A toy robot's head has an upper and a lower shell with a gap between them, and this part fills the gap round the back, from ear to ear. It must look black yet let a remote's infrared signal through to receivers inside. At the gap the head is 66.4 mm wide and 68.2 mm deep, a rounded square in plan; the shells' edges stand 2.8 mm above and below the gap's middle and their walls are 1.8 mm thick. The round ears, 17.6 mm across, sit on the head's side-to-side centre line. On the line the upper shell lies upside down with the ears already in it, this part is lowered in, and the lower shell closes the head. Falls onto the back of the head are to be expected. The yearly need is 150,000.

Closing the head can hold this piece, so it needs no screw or glue. I give the strip a flange that reaches behind both shells, about 1.5 mm at the ears and 1.3 mm at the back because of draft. The flange is 1.2 mm thick and starts 0.1 mm inside the shells' walls.

Polycarbonate takes a dye that blocks visible light and passes infrared, and it is tough enough for falls. The visible face lies 0.7 mm below the head's surface, so on a flat floor the shells' edges land first. Behind it the strip is 2.4 mm thick.

The ends are cut square, 8.9 mm behind the ears' centre line. That leaves 0.1 mm to the ears, past which the strip slides straight down and which then locate it. The band is an open U, so the tool parts front to back with 0.6 degrees of draft, and the gate hides at an end behind an ear.

CAD program (build123d, mm):

```python
"""Rear band.

The robot faces -y, and z counts from the floor it stands on: the gap's middle and the ears' centre line lie at z = 181.
The crown is the head's upper shell and the chin its lower one; the visor fills the front of the gap.
"""

import math
from bisect import bisect
from functools import cache
from itertools import accumulate
from build123d import *

PIN_DRAFT = 0.6  # degrees, on the upper and lower edges of the strip and its flange
FIT = 0.1  # between mouldings that locate each other
HEAD_WALL = 1.8
HEAD_X, HEAD_Y = 33.2, 34.1
HEAD_FULL = (3.6, 2.8)  # in plan: front, back
BAND_Z = 181
BAND_H = 5.6
HEAD_TOP = (207.9, 3.3, 2.6, 4.3)  # z; fullness at the sides, the front and the back
HEAD_BOTTOM = (152.9, 2, 1.95, 1.75)
BROW = [(4.8, 188.6), (10, 194), (18, 194.2), (23.5, 192.8), (28.7, BAND_Z + BAND_H / 2)]  # the visor's edge, x and z
JAW = [(28.7, BAND_Z - BAND_H / 2), (25, 173.4), (18, 169.8), (9, 167.7)]
VISOR_SUNK, VISOR_BACK, VISOR_FLANGE = 0.7, 3.1, 1.6
EAR_D = 17.6


def slope(degrees):
    return math.tan(math.radians(degrees))


def polar(radius, degrees):
    return radius * math.cos(math.radians(degrees)), radius * math.sin(math.radians(degrees))


def dome(z, start, tip, full, inset=0):
    """How much of its size a body keeps at z, where it closes from start to tip."""
    t = (z - start) / (tip - inset * math.copysign(1, tip - start) - start)
    return (1 - min(max(t, 0), 1) ** full) ** (1 / full)


def stations(size, z0, z1, count):
    """Heights at even steps along a body's flank."""
    fine = [z0 + (z1 - z0) * (1 - math.cos(math.pi * k / 600)) / 2 for k in range(601)]
    rows = [size(z) for z in fine]
    run = [0, *accumulate(math.hypot(b - a, max(abs(q - p) for p, q in zip(u, v))) for a, b, u, v in zip(fine, fine[1:], rows, rows[1:]))]
    return [z0, *(fine[bisect(run, run[-1] * k / count)] for k in range(1, count)), z1]


def squircle(degrees, full):
    """A point of the unit outline between a circle (2) and a square."""
    c, s = polar(1, degrees)
    r = (abs(c) ** full + abs(s) ** full) ** (-1 / full)
    return r * c, r * s


def full_loft(size, z0, z1, full, count=14, seam=90):
    """A whole body; size(z) gives x0, x1, y0, y1, and full the fullness at -y and +y."""
    sections = []
    for z in stations(size, z0, z1, count):
        x0, x1, y0, y1 = size(z)
        unit = [squircle(a, full[math.sin(math.radians(a)) > 0]) for a in (seam + 360 * k / 32 for k in range(32))]
        points = [((x0 + x1 + u * (x1 - x0)) / 2, (y0 + y1 + v * (y1 - y0)) / 2, z) for u, v in unit]
        sections.append(Wire([Edge.make_spline(points, periodic=True, parameters=list(range(33)))]))
    return Solid.make_loft(sections)


def block(xs, ys, zs):
    """A box between two values on each axis."""
    return Solid.make_box(*(abs(b - a) for a, b in (xs, ys, zs)), Plane((min(xs), min(ys), min(zs))))


def pad(start, end, wide, high, draft=PIN_DRAFT, corner=0):
    """A rib, pad or pocket along an axis: wide x high at start (x before y before z), widening toward end by draft."""
    way = Vector(end) - Vector(start)
    plane = Plane(end, x_dir=(0, 1, 0) if abs(way.X) > 1e-6 else (1, 0, 0), z_dir=-way)
    more = way.length * slope(draft)
    with BuildPart() as solid:
        with BuildSketch(plane):
            if corner:
                RectangleRounded(wide + 2 * more, high + 2 * more, corner + more)
            else:
                Rectangle(wide + 2 * more, high + 2 * more)
        extrude(amount=way.length, taper=draft)
    return solid.part


def both_sides(half):
    """An outline that is symmetric about its second axis, from its right half."""
    return [*half, *((-u, v) for u, v in half[::-1] if u)]


Y = Vector(0, 1, 0)


def seam_plane(side, y=0):
    """A plane at the seam with x across and z up, whose normal points into that half."""
    return Plane((0, side * y, 0), x_dir=(-side, 0, 0), z_dir=(0, side, 0))


@cache
def head_skin(inset=0):
    def size(z):
        tip, *fulls = HEAD_TOP if z > BAND_Z else HEAD_BOTTOM
        side, front, back = (dome(z, BAND_Z, tip, full, inset) for full in fulls)
        return (inset - HEAD_X) * side, (HEAD_X - inset) * side, (inset - HEAD_Y) * front, (HEAD_Y - inset) * back

    return full_loft(size, HEAD_BOTTOM[0] + inset + 1.2, HEAD_TOP[0] - inset - 0.02, HEAD_FULL, 26)


def band(side, more=0, draft=0):
    """The gap between crown and chin, drawn out to the front (-1) or the back (1)."""
    edge = [(45, BAND_Z + BAND_H / 2), (45, BAND_Z - BAND_H / 2)]
    with BuildPart() as gap:
        with BuildSketch(seam_plane(side)) as outline:
            with BuildLine():
                Polyline(*both_sides(BROW + edge + JAW if side < 0 else edge), close=True)
            make_face()
            if side < 0:
                fillet([v for v in outline.vertices() if abs(v.X) < JAW[0][0] - 1 and v.Y < BAND_Z] + [v for v in outline.vertices() if 15 < abs(v.X) < 25 and v.Y > BAND_Z], 7)
                fillet([v for v in outline.vertices() if abs(v.X) < 11 and v.Y > BAND_Z], 2.5)
            if more:
                offset(amount=more, kind=Kind.INTERSECTION)
        extrude(amount=HEAD_Y + 5, dir=Y * side, taper=draft)
    return gap.part


side = 1

flange = band(side, VISOR_FLANGE, PIN_DRAFT)
if side < 0:  # it stops short of the temples, where it would run out to a feather edge
    flange &= pad((0, -40, BAND_Z), (0, 0, BAND_Z), 2 * BROW[3][0] - 2, 40) + block((-40, 40), (-40, 0), (BAND_Z - BAND_H / 2 + 1, BAND_Z + BAND_H / 2 - 1))
with BuildPart() as piece:
    add(head_skin(VISOR_SUNK) & band(side, -0.05, PIN_DRAFT))
    add(head_skin(HEAD_WALL + FIT) & flange)  # flange behind crown and chin
    add(head_skin(VISOR_BACK), mode=Mode.SUBTRACT)
    add(pad((-40, 0, BAND_Z), (40, 0, BAND_Z), EAR_D + 2 * FIT, 2 * EAR_D, 0), mode=Mode.SUBTRACT)  # its square ends slide down past the ears, which then locate it

result = piece.part
```
